A screw collar fastens a sprayer's head to its glass bottle. Heights are from the bottle's lip.

Requirements:
- Bottle neck GPI 24-410: thread 23.7 mm outside, pitch 3.175 mm, two turns from -1.7 mm down; shoulder at -16.4 mm.
- The head's frame has a round roof, 25.3 mm across, from 1.5 to 3.1 mm. The collar must hold it down against 170 N and be fitted without screws or glue.
- A frame plate, 2.2 mm thick, stands on the roof across its full width and reaches 13.6 mm from the axis. Through it comes the closing torque, 0.8 N m.
- Outside, a cover with a bore of 27.72 mm is pressed on between 2.3 and 5.1 mm, and is flush with the top.
- A gasket 21.6 mm across passes through from below.
- It is wetted by fragrance at times. Quantity: 50,000 a year.

Polypropylene bears the fragrance and is tough enough to snap. The main choice is to leave the collar open at both ends with just under one turn of thread. A single turn never lies above itself, so two plain cores can meet along it, and no core has to unscrew.

The thread's crest is 22.0 mm across. It overlaps the bottle's by 0.85 mm a side and still lets the gasket through. At 170 N it bears with about 3 MPa.

Above it a groove takes the roof, and a bead with a sloped back, 0.5 mm deep, snaps over the rim. The pressed-on cover then keeps the wall from spreading. It has to, as a 45° slope turns the 170 N outward too: that pulls round the ring with up to 170 / 2π = 27 N, most of which the cover takes. The bead sees about 5 MPa.

The back slopes at 45°, from the bead's edge at 3.1 mm down to the groove's wall at 2.6 mm, for the sake of the plain upper core. A square back would hook 0.5 mm behind it, with no slope to spread the wall as the core draws, and the collar would lock on it or tear. With the slope, and the mould's outer half opened first, the bead slips off the core with a stretch of about 4%, which polypropylene bears.

The roof's upper edge needs a 0.5 mm bevel at 45° to match, which is asked of the frame's designer. It must run all the way round, under the plate's ends too, as the slope goes on below the slots. A square edge would hold the bead 0.5 mm open, and the cover wouldn't go on.

Two slots, 2.4 mm wide and 2.1 mm deep, run down past the bead's edge, so the plate can stand on the roof out to its rim and turn the collar. That puts 30 N on each slot, about 14 MPa. It is the most loaded spot, at about half of yield.

The model, in FreeCAD:

```python
"""Thread cap. The origin is the centre of the sprayer's head, with Z up; the bottle's lip is at z = -23.1. Only LIP_Z, THREAD_Z and HEAD_Z are from the floor under the bottle."""

import math
import FreeCAD as App
import Part
from FreeCAD import Vector

TANK_H = 29
THREAD_D = 23.7
THREAD_PITCH = 3.175
THREAD_TURNS = 2
THREAD_CREST = 0.8
THREAD_FLANK = 30
FINISH_H = 16.4
LIP_LAND = 1.7
LIP_Z = TANK_H + FINISH_H
THREAD_Z = LIP_Z - LIP_LAND - THREAD_TURNS * THREAD_PITCH  # where its lower end lies
HEAD_Z = 68.5
DRAFT = 1
RIB_DRAFT = 0.6
PLAY = 0.1
NECK_TOP_Z = -18
GASKET_T = 2
GASKET_SQUEEZE = 0.5
ROOF_Z = LIP_Z + GASKET_T - GASKET_SQUEEZE - HEAD_Z
CAP_BORE, CAP_MINOR_D, CAP_TURNS = 24.1, 22, 0.97  # GPI 24-410 closure
CAP_D, CAP_DEPTH, CAP_BEAD, CAP_BEAD_H = 27.8, 12.8, 0.5, 0.4
CAP_THREAD_Z = THREAD_Z - HEAD_Z - THREAD_CREST - (THREAD_D - CAP_MINOR_D) / 2 * math.tan(math.radians(THREAD_FLANK)) - 0.04  # it bears under the bottle's thread
ROOF_D = 25.3
ROOF_RIM = 1.6
SILL_Z = ROOF_Z + ROOF_RIM  # the frame's plate stands on the roof, out to its rim
CAP_SLOT = NECK_TOP_Z - SILL_Z + PLAY  # the cap's slots for it run down past the bead's edge
PLATE_T = 2.2


def lean(length, angle=RIB_DRAFT):
    """What a face with draft gains over that length."""
    return abs(length) * math.tan(math.radians(angle))


def half_section(points):
    """A closed outline of (radius, z), to be revolved about Z."""
    return Part.makePolygon([Vector(r, 0, z) for r, z in points + points[:1]])


def thread_bead(crest, foot, z, turns):
    """A right-handed ridge that starts at height z on the +X side, from the radius of its foot to that of its crest."""
    top, base = THREAD_CREST / 2, THREAD_CREST / 2 + lean(crest - foot, THREAD_FLANK)
    path = Part.makeHelix(THREAD_PITCH, turns * THREAD_PITCH, crest)
    path.translate(Vector(0, 0, z))
    profile = half_section([(foot, z - base), (crest, z - top), (crest, z + top), (foot, z + base)])
    return Part.Wire(path.Edges).makePipeShell([profile], True, True)


rim_z, bore, groove, outer = ROOF_Z - CAP_DEPTH, CAP_BORE / 2, ROOF_D / 2, CAP_D / 2
bead, bead_z, waist_z = groove - CAP_BEAD, ROOF_Z + ROOF_RIM, CAP_THREAD_Z + CAP_TURNS * THREAD_PITCH / 2

# the bead's back slopes at 45 degrees, so that it slips off the upper core
section = half_section([
    (bore + 0.4, rim_z),
    (outer - lean(NECK_TOP_Z - rim_z, DRAFT), rim_z),
    (outer, NECK_TOP_Z),
    (groove + 0.2, NECK_TOP_Z),
    (bead, bead_z + CAP_BEAD_H),
    (bead - 0.02, bead_z),
    (groove, bead_z - CAP_BEAD),
    (groove - lean(ROOF_RIM, DRAFT), ROOF_Z),
    (bore + lean(ROOF_Z - waist_z), ROOF_Z),
    (bore, waist_z),
    (bore + lean(waist_z - rim_z), rim_z + 0.3),
])
cap = Part.Face(section).revolve(Vector(0, 0, 0), Vector(0, 0, 1), 360)
cap = cap.fuse(thread_bead(CAP_MINOR_D / 2, bore + 0.3, CAP_THREAD_Z, CAP_TURNS)).removeSplitter()

# the frame's plate stands in these slots and turns the cap
slot_w = PLATE_T + 2 * PLAY
slots = Part.makeBox(2 * CAP_D, slot_w, CAP_SLOT, Vector(-CAP_D, -slot_w / 2, NECK_TOP_Z - CAP_SLOT))
cap = cap.cut(slots).removeSplitter()

result = cap
Part.show(result)
```
